- Holds one 100 ml culture vessel, keeps it at 25 to 55 °C, and lets a magnet below drive its stirrer.
- Datum: vessel axis; z = 0 on a sealing ring, bore 60.2, outside 84.
- Vessel: clear plastic, floor at z = 12, 50.4 across there and 52.8 at z = 82; a sprue mark up to 0.5 high in the middle. Culture reaches z = 74.
- Heat pump 40 x 40 with a 22 hole; its soft pad ends at z = -4.3. A 7 x 15 thermal switch sits beside it, at x = 24.5.
- Drive magnet: 20 across, top at z = 8.5, drawn out downward.
- Two M4 screws from below at x = ±34.5.
- Oxygen sensor in front: 22 across, middle at z = 60, against the vessel; on a 4 mm stem, 29.5 from the axis, down to z = 30.
- A tray lies at z = 92; the next holder is 100 away.
- Spills must not get below.
- 480 a year.

Heat has to spread from a small square below to a wall of liquid, so the holder is a thick aluminium cup, turned from bar and anodised against spilled medium. Its wall is 9 to 12 mm over most of the height and reaches z = 82, above the culture.

The inside follows the vessel's 1 degree taper with 0.1 mm of play, since air conducts heat even worse than the vessel's wall. The foot, 60 across, fits the ring's bore, covers the heat pump and leaves the thermal switch a flat place.

The floor stays closed, which keeps spills out, but it lies between the magnets and so is only 2 mm thick. A 22 bore below gives the magnet 1 mm all round and 1.5 above. A well, 10 x 0.8, clears the sprue mark.

A 28 mm notch is milled for the sensor from z = 44 upward. Its stem stands in a 4.1 hole, held by an M3 set screw. The outside has shallow steps.

The part in build123d (millimetres):

```python
"""Holder. The thermal sleeve, a closed cup; its foot lies on the heat pump's pad, and the stirrer's magnet turns under its floor."""

import math
from build123d import *

UP = (0, 0, 1)
DOWN = (0, 0, -1)
FRONT = (0, -1, 0)
HANGING = (Align.CENTER, Align.CENTER, Align.MAX)
CUT = Mode.SUBTRACT
AXIS = [(0, 0)]


def tan(angle):
    return math.tan(math.radians(angle))


def both(size, middle=0):
    return middle - size, middle + size


PITCH = {3: 0.5, 4: 0.7, 5: 0.8, 6: 1}  # ISO metric coarse
LEAD_IN = 0.5
SHEET = 1.52
SHELF_Z = 170
RING_D, RING_H, WELL_D = 84, 8, 60
HOLDER_SCREWS, HOLDER_FLOOR = [(x, 0) for x in both(34.5)], 2
HOLDER_Z, HOLDER_H = SHELF_Z + RING_H, 82
HOLDER_SIDE = [(38.5, 0), (40, 1.5), (40, 5), (38.5, 16), (37, 19), (38.5, 22), (38.5, 25), (37.5, 31), (36, 34), (37.5, 37), (37.5, 41), (36, 45), (36, 80), (34, 82)]  # radius, height
WINDOW_W, WINDOW_Z, WINDOW_R = 28, 222, 7  # the notch for the oxygen sensor
PELTIER_T = 3.8
DRIVE_BORE = 22
PAD_T, PAD_SQUEEZE = 2, 0.6  # the gap pad takes up sheet, coat, gaskets and ring
SINK_Z = SHELF_Z - SHEET
VESSEL_Z = 190
VESSEL_H = 104
VESSEL_D = 54
DRAFT = 1
GATE_WELL_D, GATE_WELL_H = 10, 0.8  # in the holder's floor, for the vestige of the vessel's sprue, 0.5 at most
OXYGEN_Z = 238
STEM_D = 4
STEM_Y = 29.5
STEM_Z = 208
STEM_SCREW_Z = 212


def facing(points, way):
    """Places on a face that looks that way."""
    return [Location(Plane(p, z_dir=way)) for p in points]


def on(points, z, way=UP):
    return facing([(x, y, z) for x, y in points], way)


def drill(places, d, depth):
    with Locations(*places):
        Cylinder(d / 2, depth, align=HANGING, mode=CUT)


def tap(places, d, depth, pitch=None):
    """A blind thread, with the tap drill's hole three pitches deeper."""
    pitch = pitch or PITCH[d]
    drill(places, d, depth)
    drill(places, d - pitch, depth + 3 * pitch)


def turned(profile, mode=Mode.ADD):
    """Revolves an outline of (radius, height) about Z; a third number chamfers that corner, or rounds it if fillet follows."""
    with BuildSketch(Plane.XZ) as section:
        Polygon(*[p[:2] for p in profile], align=None)
        for p in profile:
            if len(p) > 2:
                feature = p[3] if len(p) > 3 else chamfer
                feature(section.vertices().sort_by_distance((p[0], p[1], 0))[0], p[2])
    revolve(section.sketch, Axis.Z, mode=mode)


FOOT_DEEP = HOLDER_Z - SINK_Z - PELTIER_T - PAD_T + PAD_SQUEEZE


def vessel_radius(z):
    """The vessel's outside radius at height z, which counts, like every size named _Z, from 178 below the holder's own z = 0."""
    return VESSEL_D / 2 - (VESSEL_Z + VESSEL_H - z) * tan(DRAFT)


def window_outline():
    low, half, side, above = WINDOW_Z - HOLDER_Z, WINDOW_W / 2, RING_D / 2, HOLDER_H + WINDOW_W
    with BuildSketch() as window:
        Polygon((-half, low), (half, low), (half, HOLDER_H), (side, HOLDER_H), (side, above), (-side, above), (-side, HOLDER_H), (-half, HOLDER_H), align=None)
        fillet(window.vertices().group_by(Axis.Y)[0], half - 0.5)
        fillet(window.vertices().filter_by(lambda v: abs(v.X) < half + 1 and v.Y > HOLDER_H - 1), WINDOW_R)
    return window.sketch


floor, play = VESSEL_Z - HOLDER_Z, 0.1
with BuildPart() as holder:
    turned([(DRIVE_BORE / 2, -FOOT_DEEP), (WELL_D / 2, -FOOT_DEEP, LEAD_IN), (WELL_D / 2, 0), *HOLDER_SIDE, (vessel_radius(HOLDER_Z + HOLDER_H) + play, HOLDER_H, 1),
            (vessel_radius(VESSEL_Z) + play, floor), (0, floor), (0, floor - HOLDER_FLOOR), (DRIVE_BORE / 2, floor - HOLDER_FLOOR)])
    drill(on(AXIS, floor), GATE_WELL_D, GATE_WELL_H)
    extrude(Plane.XZ * window_outline(), amount=RING_D, dir=FRONT, mode=CUT)
    tap(on(HOLDER_SCREWS, 0, DOWN), 4, 9)
    drill(on([(0, -STEM_Y)], OXYGEN_Z - HOLDER_Z), STEM_D + 0.1, OXYGEN_Z - STEM_Z)  # the sensor's stem, and its set screw
    drill(facing([(0, -RING_D / 2, STEM_SCREW_Z - HOLDER_Z)], FRONT), 3, RING_D / 2 - STEM_Y)

result = holder.part
```
